Cooling air enters a robot's electrical bay through a steel wall beside the tyre, by three rows of 10 mm holes. Take the middle of the lowest row as datum. The rows lie at heights 0, 11 and 22 mm, and the holes span 161 mm to each side. This part sits on the wall's inner face and holds a 12 mm foam filter mat in the way of the incoming air. The mat must come out by hand for washing, and water that gets in must run back out. A rail's underside is 58 mm above the datum; the air passes into the bay through the gap below it. There is 50 mm of room inward. It must stay fixed in mud and vibration; 60 are needed a year.

A pocket open at the top lets the mat be drawn out and gives the air its way in. One strip of 1.5 mm steel, laser cut and folded, forms it with two small end plates, and can be welded to the steel wall.

- **Depth:** 10 mm clear, so the 12 mm mat is squeezed by 2 and does not rattle.
- **Length:** the back is 350 mm long, and the folded end walls stand 356 mm apart inside, beyond the outermost holes on both sides.
- **Foot:** the back steps in to the wall along a 45 degree slope, from 4 mm above the datum to 6 below. Water runs down it to the lowest row of holes. The end walls start only 8.5 mm above the datum, so by themselves they leave the foot open at both ends, and its groove lies 1 mm below the holes' lower edges: water and unfiltered air would pass into the bay. So each end has a 4 mm steel plate, 11.5 mm wide and 14.5 mm high, welded against the ends of slope and back and under the end wall, whose inner face stands 3 mm further out. The mat's lower corners are squeezed by 4.5 mm on these plates. Once the part is on the wall, seam sealer closes the edges of plates and end walls and fills the groove up to the holes.
- **Weld lip:** a 14 mm lip below the slope lies against the wall.
- **Top:** 40 mm above the datum, which leaves 18 mm under the rail for air and fingers.

The model, in CadQuery:

```python
"""Inlet baffle. A pocket for the mat behind the wall's holes; spray runs back out through the lowest row.
On the wall, seam sealer closes the edges of its ends and fills the groove at its foot up to the holes.

X runs along the wall from the middle of the rows, Y into the bay from the wall's inner face, and Z up from the ground: the datum is at Z = 480.
"""

import math
import cadquery as cq

SKIN = 1.5
BAFFLE_HALF = 175
BAFFLE_GAP = 10
BAFFLE_Z = (474, 520)
BAFFLE_END_T = 4  # plates that close the ends of the foot


def bend(body, inside, outside):
    """Rounds a fold of the sheet at the middles of its inside and outside edges."""
    return (
        body.edges(cq.selectors.NearestToPointSelector(inside)).fillet(SKIN)
        .edges(cq.selectors.NearestToPointSelector(outside)).fillet(2 * SKIN)
    )


foot, top = BAFFLE_Z
front = BAFFLE_GAP + SKIN
drop = SKIN * math.tan(math.radians(22.5))  # between the two corners of a 45 degree fold

baffle = (
    cq.Workplane("YZ", origin=(-BAFFLE_HALF, 0, 0))
    .polyline([
        (BAFFLE_GAP, top),
        (BAFFLE_GAP, foot + BAFFLE_GAP),
        (0, foot),
        (0, foot - 14),
        (SKIN, foot - 14),
        (SKIN, foot - drop),
        (front, foot + BAFFLE_GAP - drop),
        (front, top),
    ])
    .close()
    .extrude(2 * BAFFLE_HALF)
)
baffle = bend(baffle, (0, BAFFLE_GAP, foot + BAFFLE_GAP), (0, front, foot + BAFFLE_GAP - drop))
baffle = bend(baffle, (0, SKIN, foot - drop), (0, 0, foot))

# end wall, folded back toward the wall
end = BAFFLE_HALF + 3 * SKIN
bottom = foot + BAFFLE_GAP + 3 * SKIN
edge = front - (BAFFLE_GAP + 1)
flange = (
    cq.Workplane("XY", origin=(0, 0, bottom))
    .polyline([
        (BAFFLE_HALF, front),
        (end, front),
        (end, edge),
        (end - SKIN, edge),
        (end - SKIN, BAFFLE_GAP),
        (BAFFLE_HALF, BAFFLE_GAP),
    ])
    .close()
    .extrude(top - bottom)
)
middle = (bottom + top) / 2
flange = bend(flange, (end - SKIN, BAFFLE_GAP, middle), (end, front, middle))

height = bottom - foot  # the end plate reaches up to the end wall
plate = (
    cq.Workplane("XY", origin=(BAFFLE_HALF, 0, foot))
    .box(BAFFLE_END_T, front, height, centered=False)
)

for piece in (flange, plate):
    baffle = baffle.union(piece).union(piece.mirror("YZ"))

result = baffle
```
